When a wall-mounted air conditioner is craned into place, two M8 eye bolts pull on its 1.2 mm steel roof, each with up to 1000 N including jerk, and this part must lead that pull to the casing's side walls. The bolts stand 255 mm either side of the centre and screw into round bosses, 18 mm across, that are welded under this part; the sides' inner faces are 283.8 mm from the centre, and the roof's underside is flat out to 281.4 mm, where its edges bend down. It lives in damp outside air, and 400 are made a year.

Each bolt pulls 28.8 mm from the side wall, which gives a moment of 1000 N × 28.8 mm = 28.8 N m. Even a 300 mm wide strip of the roof has only 300 × 1.2² / 6 = 72 mm³ to resist it; it would see 400 MPa and yield. So I put a channel under the roof, spot-welded by its web.

A channel 36 mm wide and 20 mm high in 1.5 mm DC01 has a section modulus of about 292 mm³ where the bolt hole weakens its web. That makes 99 MPa, without counting on the roof's help. Its flanges point down, so the web lies flat on the roof for welding, and the 33 mm between them leaves room to weld round the 18 mm bosses.

The length is 562 mm, which ends 0.4 mm short of each roof bend and so brings the beam as near to the sides as it will go. Two 9 mm holes pass the eye bolts. It is laser-cut, folded, and coated together with the case.

The model, in build123d:

```python
"""Lifting beam. Leads the pull of the eye bolts to the sides

Drawn upside down: the web's face on z = 0 meets the roof, and the flanges point up.
"""

from build123d import *

BOTH = (-1, 1)
WIDTH = 570
HALF = WIDTH / 2
FLANGE_HALF = HALF - 5  # 5 in from the casing's outside; the beam goes 1 further
M8_CLEAR = 9
LIFT_X = 255
CHANNEL = (36, 20)
CHANNEL_T = 1.5


def strip(points, t):
    """The section of a sheet that lies left of a line through points, bent at an inner radius of t."""
    points = [Vector(p) for p in points]
    ways = [(b - a).normalized() for a, b in zip(points, points[1:])]
    lefts = [Vector(-w.Y, w.X) for w in (ways[0], *ways, ways[-1])]
    others = [p + (a + b) * (t / (1 + a.dot(b))) for p, a, b in zip(points, lefts, lefts[1:])]
    with BuildSketch() as section:
        Polygon(*points, *others[::-1], align=None)
        for point, other, a, b in zip(points[1:], others[1:], ways, ways[1:]):
            outside, inside = (point, other) if a.cross(b).Z > 0 else (other, point)
            fillet(section.vertices().sort_by_distance(inside)[0], t)
            fillet(section.vertices().sort_by_distance(outside)[0], 2 * t)
    return section.sketch


def channel(length, t=CHANNEL_T):
    """A stiffener along x, which is spot-welded on by its web."""
    (wide, high), half = CHANNEL, length / 2
    with BuildPart() as piece:
        extrude(Plane.YZ * strip([(-wide / 2, high), (-wide / 2, 0), (wide / 2, 0), (wide / 2, high)], t), half, both=True)
    return piece.part


with BuildPart() as beam:
    add(channel(2 * (FLANGE_HALF + 1)))
    with Locations(*[(s * LIFT_X, 0) for s in BOTH]):
        Hole(M8_CLEAR / 2)

result = beam.part
```
